Soft foam covers are held by small screws, whose heads would sink into the foam. This part carries the head.

- Screw: 2.2 mm tapping screw; head 4.2 mm wide and 1.8 mm high, 8 mm long under the head.
- It stands on a plastic anchor with a flat face 6.5 mm wide. At least 6.5 mm of the screw must enter the anchor.
- Hole in the cover: 6.58 mm at the anchor's face, opening 1° per side outward. At least 4 mm of its depth is usable.
- The head must not stand out of the part.
- The cover must stay on it when the screw is out.
- Load per screw: the tightening, and under 0.5 N from the cover at 3 g.
- 36,000 a year.

The screw should clamp hard plastic on hard plastic, with the foam only carried along. So the cup's flat underside, 6.5 mm across, sits straight on the anchor. Its floor is 1.2 mm thick, which leaves 6.8 mm of screw for the thread.

A well about 4.5 mm wide takes the 4.2 mm head. The cup is 4 mm high, so the head ends 1 mm below the rim. The hole through the floor is 2.4 mm, free for the 2.2 mm screw.

The outside widens by 1° per side, as the hole in the foam does. This leaves a thin glue gap all round and about 80 mm² of bonded wall, ample for half a newton. The same taper frees the part from its mould, which parts at the rim. Injection-moulded ABS bonds well and fills the 1 mm wall.

The model, in CadQuery:

```python
"""Screw cup. Glued into a foam cover, to carry the screw's head."""

import math
import cadquery as cq

CLEAR_D = 2.4
ANCHOR_D = 6.5
CUP_H = 4
CUP_FLOOR = 1.2


def tan(degrees):
    return math.tan(math.radians(degrees))


result = (
    cq.Workplane("XZ")
    .polyline([
        (CLEAR_D / 2, 0),
        (ANCHOR_D / 2, 0),
        (ANCHOR_D / 2 + CUP_H * tan(1), CUP_H),
        (2.3, CUP_H),
        (2.25, CUP_FLOOR),
        (CLEAR_D / 2, CUP_FLOOR),
    ])
    .close()
    .revolve(360, (0, 0), (0, 1))
)
```
